- Outer plain bearing for the output shaft of a pool cleaner's drive.
- Runs in pool water, in front of the shaft seals, with no oil supply.
- Shaft: 7.96 mm, ground stainless steel, 44 rpm in both directions.
- Radial load: about 190 N at worst, from belt and gear together.
- Housing: brass, with a 17 mm H7 seat 9.3 mm deep, open to the outside and ending in a step. Nothing else retains the bearing.
- 10,000 needed a year.

Oil-filled sintered bronze would lose its oil to the water, so this is solid phosphor bronze, turned from bar with the outside and the bore cut in one chucking.

The length of 8.5 mm nearly fills the seat. Less its end chamfers, it gives 190 / (8 x 7.9) = 3 MPa, at a surface speed of only 0.018 m/s.

The press fit alone must hold it. The outside is 17.028 to 17.042 mm, which is 0.01 to 0.04 mm tight in the H7 seat. The bore is 8 mm. Pressing closes it by an estimated 0.007 mm, which still leaves about 0.03 mm of running play. Chamfers of 0.3 mm at both ends lead the sleeve into its seat and the shaft into the bore.

The model, in build123d:

```python
"""Sleeve."""

from build123d import *

SLEEVE_D = 17
SLEEVE_L = 8.5
SLEEVE_PRESS = 0.03
SLEEVE_CHAMFER = 0.3
BORE_LEAD_IN = 0.3
SHAFT_D = 8


def turned(*points):
    """A half section (radius, z) to revolve about z."""
    with BuildSketch(Plane.XZ) as s:
        Polygon(*points, align=None)
    return s.sketch


def cut_bore(diameter, z0, z1):
    """A half section of a turned bore with a lead-in at each end."""
    r = diameter / 2
    return turned((0, z0), (r + BORE_LEAD_IN, z0), (r, z0 + BORE_LEAD_IN), (r, z1 - BORE_LEAD_IN), (r + BORE_LEAD_IN, z1), (0, z1))


r, c = (SLEEVE_D + SLEEVE_PRESS) / 2, SLEEVE_CHAMFER
with BuildPart() as p:
    revolve(turned((0, 0), (r - c, 0), (r, c), (r, SLEEVE_L - c), (r - c, SLEEVE_L), (0, SLEEVE_L)))
    revolve(cut_bore(SHAFT_D, 0, SLEEVE_L), mode=Mode.SUBTRACT)

result = p.part
```
